Blank carrier tape, 12 to 24 mm wide, climbs from the taping machine's reel recess to a slot in the deck. A funnel has to guide it there, and this part is the funnel's sloping wall. Two face each other, so 120 a year.

Measure out from the funnel's upright centre line and up from the recess's roof. The roof has an opening that reaches 60 mm out and is 34 mm wide, with two M4 threads 72 mm out, 9 mm either side of the middle. The deck's underside is 71 mm up and is lowered on afterwards; its slot reaches 10 mm out and is also 34 mm wide, with corners of 6.5 mm radius. Flat steel cheeks 34 mm apart close the funnel's other two sides.

The tape moves in 12 mm jerks, swings with its slack loop and rubs along the wall. It must not catch or pick up flakes of paint.

The tape enters anywhere in a wide mouth and must leave through a narrow slot, sliding all the way. A strip of 1.5 mm stainless 304, 34 mm wide, does this with two bends and needs no paint that could rub off.

A 20 mm foot lies on the roof, with two 4.5 mm holes for the screws. From 60 mm out the wall leans in at 45° until it is 5 mm out, 55 mm up. It then runs straight up to 69 mm, which leaves 2 mm under the deck, so the deck settles on its frame and not on the funnel.

The metal lies outside these lines, so all the room between the two walls' lines is free for the tape. Both bends turn their outer side to it, with a radius of 3 mm, so it meets no corner on the wall itself. The cut edges are rounded by tumbling, and the strip is passivated.

The wall leans in further than the end of the deck's slot because the slot's corners are rounded. If it stopped 10 mm out, in line with the slot, the deck would stand 3.5 mm in front of it where the edge of a 24 mm tape runs, 16.25 mm from the middle, and the rising tape could catch there. At 5 mm out the deck is 1.5 mm behind the wall at this place, and 10 mm is left between the two walls for the tape.

The lower bend starts 61.2 mm out. With an opening that ends at 60 mm, the painted edge of the 2 mm roof stands in front of it, and tape that lies along the wall rubs on that edge. So the roof's designer is asked to let the opening reach 64 mm out, which puts its edge behind the wall. The foot then still has 16 mm of roof under it, and the threads lie 8 mm from the edge.

CAD program (CadQuery, mm):

```python
"""Throat wall."""

import math
import cadquery as cq

CLEARANCE = 4.5  # M4, ISO 273 medium
SHEET = 1.5
# It leads the tape from the recess to the deck; the neck is narrower than the deck's slot, whose rounded corners would catch the tape
THROAT_MOUTH, THROAT_NECK, THROAT_FOOT, THROAT_H = 120, 10, 20, 69
THROAT_W = 34
SCREW_X, SCREW_SPACING = (THROAT_MOUTH + THROAT_FOOT + 4) / 2, 18

mouth, neck = -THROAT_MOUTH / 2, -THROAT_NECK / 2
bend_z = neck - mouth
shift = SHEET * math.tan(math.radians(22.5))  # mitre of the 45 degree bends

# Bend corners in the XZ section
outer = [(mouth, 0), (neck, bend_z)]
inner = [(mouth - shift, SHEET), (neck - SHEET, bend_z + shift)]

wall = (
    cq.Workplane("XZ")
    .polyline([
        (mouth - THROAT_FOOT, 0),
        *outer,
        (neck, THROAT_H),
        (neck - SHEET, THROAT_H),
        *reversed(inner),
        (mouth - THROAT_FOOT, SHEET),
    ])
    .close()
    .extrude(THROAT_W / 2, both=True)
)

# The inside bend radius is one thickness
for corners, radius in ((outer, 2 * SHEET), (inner, SHEET)):
    for x, z in corners:
        wall = wall.edges("|Y").edges(cq.selectors.NearestToPointSelector((x, 0, z))).fillet(radius)

# Clearance holes for the screws in the foot
holes = (
    cq.Workplane("XY")
    .pushPoints([(-SCREW_X, -SCREW_SPACING / 2), (-SCREW_X, SCREW_SPACING / 2)])
    .circle(CLEARANCE / 2)
    .extrude(SHEET)
)

result = wall.cut(holes)
```
